A stunt car's front beam spins about the car's long axis, and this gear drives it through a slip clutch inside the beam. Along that axis, from the end of the preceding gear at −0.2 mm, a 10-tooth pinion of module 0.8 lies 14.4 mm to one side and reaches to 5.2 mm; the beam's hollow neck begins at 5.1 mm, with a bore of 8.2 mm that narrows by 0.6° a side; the clutch hub sits beyond it from 19.1 to 23.3 mm and must turn with the gear; and a 4 mm steel shaft runs through everything. The clutch slips at 0.3 N m, the gear turns at 315 rpm in either direction, and 200,000 are made a year.

The drive has to pass through the neck to reach the clutch, so gear and stem are one acetal moulding with no joint to work loose. The distance of 14.4 mm and the pinion's ten teeth give 26 teeth. The face is 5 mm wide, and the load on it is 0.3 N m / 10.4 mm = 29 N.

The stem starts at 8 mm and tapers by 0.6° a side, like the neck's bore, so it draws from the mould and keeps an even gap of 0.1 mm.

Its end is a hexagon 6.5 mm across flats for the clutch hub. The corners measure 7.5 mm, less than the stem, so they pass through the neck. Round the shaft's bore the hexagon sees about 7 MPa at slip.

Only the first 7 mm of the bore fit the shaft, at 4.1 mm. After that it opens with draft, which frees the long core pin. A ring recess in the back leaves 2 mm of web.

The part in CadQuery (millimetres):

```python
"""Output gear."""

import math
import cadquery as cq

RIB_DRAFT = 0.6
SEAT = 7
GEAR_RUN = 0.1
WHEELBASE = 100
PRESSURE, SHIFT, BACKLASH, ROOT_FLARE = 20, 0.25, 0.05, 0.35
OUTPUT_MODULE = 0.8
OUTPUT_TEETH = 26
SHAFT_D = 4
OUTPUT_Y = 67.5
OUTPUT_FACE = 5
STEM_D = 8
STEM_HEX = 6.5
CLUTCH_Y = -13.4
DOGS_Y = -9.2


def polar(r, degrees):
    return r * math.cos(math.radians(degrees)), r * math.sin(math.radians(degrees))


def hexagon(flats, turn=0):
    corner = flats / 2 / math.cos(math.radians(30))
    return [polar(corner, turn + 60 * k) for k in range(6)]


def turned(profile):
    """Revolves (radius, height) points about the z axis."""
    return cq.Workplane("XZ").polyline(profile).close().revolve(360, (0, 0), (0, 1))


def teeth(count, module):
    """Involute outline of a wheel, with a gap on +x, a negative shift and flared roots."""
    alpha = math.radians(PRESSURE)
    shift = -SHIFT
    pitch = module * count / 2
    base, tip, root = pitch * math.cos(alpha), pitch + module * (1 + shift), pitch - module * (1.25 - shift)
    involute = lambda a: math.tan(a) - a
    at_base = (math.pi / 2 + 2 * shift * math.tan(alpha) - BACKLASH / module) / count + involute(alpha)

    def half(r):
        if r < base:
            return math.degrees(math.asin((base * math.sin(at_base) + ROOT_FLARE * (base - r)) / r))
        return math.degrees(at_base - involute(math.acos(base / r)))

    def at(k, r, side):
        return polar(r, (k + 0.5) * 360 / count + side * half(r))

    middle = (base + tip) / 2
    outline = cq.Workplane("XY").moveTo(*at(-1, root, 1))
    for k in range(count):
        outline = (
            outline.lineTo(*at(k, root, -1))
            .lineTo(*at(k, base, -1))
            .threePointArc(at(k, middle, -1), at(k, tip, -1))
            .lineTo(*at(k, tip, 1))
            .threePointArc(at(k, middle, 1), at(k, base, 1))
            .lineTo(*at(k, root, 1))
        )
    return outline.close()


def make_output_gear():
    """Its stem runs through the beam's neck and ends in a hexagon for the clutch."""
    shoulder, tip = (WHEELBASE + y - OUTPUT_Y for y in (CLUTCH_Y - 0.1, DOGS_Y))
    gear = teeth(OUTPUT_TEETH, OUTPUT_MODULE).extrude(OUTPUT_FACE)
    groove = turned([(4, 0), (4.1, OUTPUT_FACE - 2), (7.1, OUTPUT_FACE - 2), (7.2, 0)])
    stem = (
        cq.Workplane("XY", origin=(0, 0, OUTPUT_FACE))
        .circle(STEM_D / 2)
        .extrude(shoulder - OUTPUT_FACE, taper=RIB_DRAFT)
    )
    drive = (
        cq.Workplane("XY", origin=(0, 0, shoulder))
        .polyline(hexagon(STEM_HEX, 30))
        .close()
        .extrude(tip - shoulder, taper=RIB_DRAFT)
    )
    r = (SHAFT_D + GEAR_RUN) / 2
    bore = turned([(0, 0), (r, 0), (r, SEAT), (r + (tip - SEAT) * math.tan(math.radians(RIB_DRAFT)), tip), (0, tip)])
    return gear.cut(groove).union(stem).union(drive).cut(bore)


result = make_output_gear()
```
